A laser welding head needs a carrier for the mirror that turns the beam down to the nozzle while a camera looks through it from above. Depths are from the head's top face.

- Head: a 28 mm bore through a roof 14 mm thick, opening into the beam's room. Four M3 threads lie on a 36 mm circle round it. A 2 mm pin stands on the same circle, midway between two of them.
- Beam: up to 17 mm wide, level, 39 mm deep. It arrives from the pin's side and must leave straight down on the bore's axis.
- Mirror: elliptical, 24 × 34 mm, 2 mm thick, reflecting on its front.
- Camera tube: M24 × 1, with a 7 mm spigot, screwed in from above on the same axis.

No dust may reach the room. The mirror must come back to the same angle after cleaning. 800 a year.

A tube cut off at 45° answers all of this. The camera looks down its bore, and the mirror is bonded to the sloping end. The cut lies 2 × √2 = 2.8 mm short of the beam's axis, so the mirror's front, not its back, crosses at 39 mm.

It is turned from 6061 and anodised; the sloping seat is milled on an angle plate. The body is 28 mm to suit the bore. Inside it is 20 mm, which leaves the mirror a land at least 2 mm wide all round.

The M24 × 1 thread is 9 mm long, for the camera tube's 7 mm spigot. Below it the bore narrows to 20 mm before the O-ring's groove, so 2.5 mm of wall remains there. The groove's middle lies 11 mm deep, inside the 14 mm roof.

A 42 mm flange, 4 mm thick, takes the four screws. The reamed pin hole brings the mirror back to its angle.

The model, in CadQuery:

```python
"""Mirror holder, drawn upside down: z = 0 is the head's top face, z is the depth below it, and the pin is at +x. HEAD_TOP, HEAD_LOW and BEAM_Z are heights in the head's own frame."""

import math
import cadquery as cq

CLEAR = {3: 3.4}  # ISO 273, medium
SLIP = 0.04  # off a spigot that is pushed in by hand
O_RING_DEPTH = 0.77
HEAD_TOP = -10
HEAD_LOW = -88
BEAM_Z = (HEAD_TOP + HEAD_LOW) / 2
OPTIC_THREAD, HOLDER_D, HOLDER_FLANGE_T, HOLDER_SEAL = 24, 28, 4, 11
HOLDER_DOWEL = 18
MIRROR_T, HOLDER_L = 2, 51
MIRROR_SEAT = cq.Plane(origin=(0, 0, HEAD_TOP - BEAM_Z - MIRROR_T * math.sqrt(2)), xDir=(0, 1, 0), normal=(1, 0, 1))  # on the holder, whose flange lies under z = 0


def rod(d, z0, z1):
    return cq.Workplane("XY", origin=(0, 0, z0)).circle(d / 2).extrude(z1 - z0)


# flange and spigot
holder = rod(42, -HOLDER_FLANGE_T, 0).edges("%CIRCLE").chamfer(0.5)
holder = holder.union(rod(HOLDER_D - SLIP, -1, HOLDER_L))

# stepped bore, with the optic's thread at its mouth
holder = (
    holder.cut(rod(20, -HOLDER_FLANGE_T, HOLDER_L))
    .cut(rod(23, -HOLDER_FLANGE_T, 8))
    .cut(rod(OPTIC_THREAD, -HOLDER_FLANGE_T, 5))
)

# O-ring groove
groove = (
    cq.Workplane("XY", origin=(0, 0, HOLDER_SEAL - 1.5))
    .circle(HOLDER_D / 2 + 0.2)
    .circle(HOLDER_D / 2 - 2 * O_RING_DEPTH)
    .extrude(3)
)
holder = holder.cut(groove)

# screw holes and dowel hole through the flange
flange = cq.Workplane("XY", origin=(0, 0, -HOLDER_FLANGE_T))
screws = flange.polarArray(36 / 2, 45, 360, 4).circle(CLEAR[3] / 2).extrude(HOLDER_FLANGE_T + 1)
dowel = flange.pushPoints([(HOLDER_DOWEL, 0)]).circle(2 / 2).extrude(HOLDER_FLANGE_T + 1)
holder = holder.cut(screws).cut(dowel)

# slanted seat for the mirror
result = holder.cut(cq.Workplane(MIRROR_SEAT).rect(100, 100).extrude(50))
```
